A meter adapter hangs from one 1/4 inch screw in the board, on the centreline, and this part reaches up to it. You may choose how high the screw sits, but a fitter must get the adapter over its head, clear of the 172 mm rim. Overall, stay below y = 150 (y from the meter's axis, z from the board).

The part is clamped against an earthed metal spigot, whose end is at (0, 70.5), z = 8.5, by an M5 screw from behind. Screw head and washer together are 4.2 mm high and may not touch the board. A channel in the housing's back, 26.4 mm wide, starts at y = 62, where its corners have a radius of 8.2 mm, and runs out at the top.

Loads: 65 N of weight, and about 175 N away from the board at the hanging screw when a stuck meter is pulled. It is part of the earth path. 10,000 a year, dry rooms.

At the spigot the strip must leave room for the screw head behind it; at the hanging screw it should lie on the board. A step between about y = 79 and 91 joins the two levels. With 3 mm strip, 1.3 mm remains between screw head and board.

The keyhole has a 14 mm eye at y = 102, so its edge clears the rim by 9 mm. From there a 7 mm slot runs up 10 mm, and the board screw ends at y = 112. The strip is 26 mm wide, filling the channel so that it can't swing, and ends at y = 122.

The pull bends it most at the M5 screw's 5.5 mm hole: 175 N x 41.5 mm over a section modulus of 20.5 x 3² / 6 = 30.8 mm³ gives about 236 MPa. S355 has a yield of 355, so mild strip of lower strength would leave little margin. It is stamped in a progressive die, with both bends clear of the holes, and zinc plated to keep the earth joint sound.

The part in CadQuery (millimetres):

```python
"""Hanger."""

import math

import cadquery as cq

LUG_Y = 70.5
MOUNT_D = 7
SCREW_HOLE = 5.5
SEAT = 8.5
HANGER_W, HANGER_T, HANGER_STEP, HANGER_TOP, HANGER_CORNER, KEYHOLE_Y, KEYHOLE = 26, 3, 82, 122, 8, 102, (14, MOUNT_D, 10)  # keyhole for a 1/4 inch screw: eye, slot width, lift
HANGER_R = 2 * HANGER_T

miter = HANGER_T / 2 * math.tan(math.radians(22.5))
step_end = HANGER_STEP + SEAT - HANGER_T
upper = [(LUG_Y - 8, SEAT), (HANGER_STEP + miter, SEAT), (step_end + miter, HANGER_T), (HANGER_TOP, HANGER_T)]
lower = [(LUG_Y - 8, SEAT - HANGER_T), (HANGER_STEP - miter, SEAT - HANGER_T), (step_end - miter, 0), (HANGER_TOP, 0)]


def bend(point):
    """Selects the edge across the band at a corner of its profile."""
    return cq.selectors.NearestToPointSelector((0, *point))


eye, neck, lift = KEYHOLE
result = (
    cq.Workplane("YZ")
    .polyline(upper + lower[::-1])
    .close()
    .extrude(HANGER_W / 2, both=True)
    .edges(bend(lower[1]) + bend(upper[2]))
    .fillet(HANGER_R)
    .edges(bend(upper[1]) + bend(lower[2]))
    .fillet(HANGER_R + HANGER_T)
    .edges("|Z")
    .fillet(HANGER_CORNER)
    # screw hole and keyhole
    .copyWorkplane(cq.Workplane("XY"))
    .pushPoints([(0, LUG_Y)])
    .circle(SCREW_HOLE / 2)
    .cutBlind(SEAT)
    .pushPoints([(0, KEYHOLE_Y)])
    .circle(eye / 2)
    .cutBlind(SEAT)
    .pushPoints([(0, KEYHOLE_Y + lift / 2)])
    .slot2D(lift + neck, neck, 90)
    .cutBlind(SEAT)
)
```
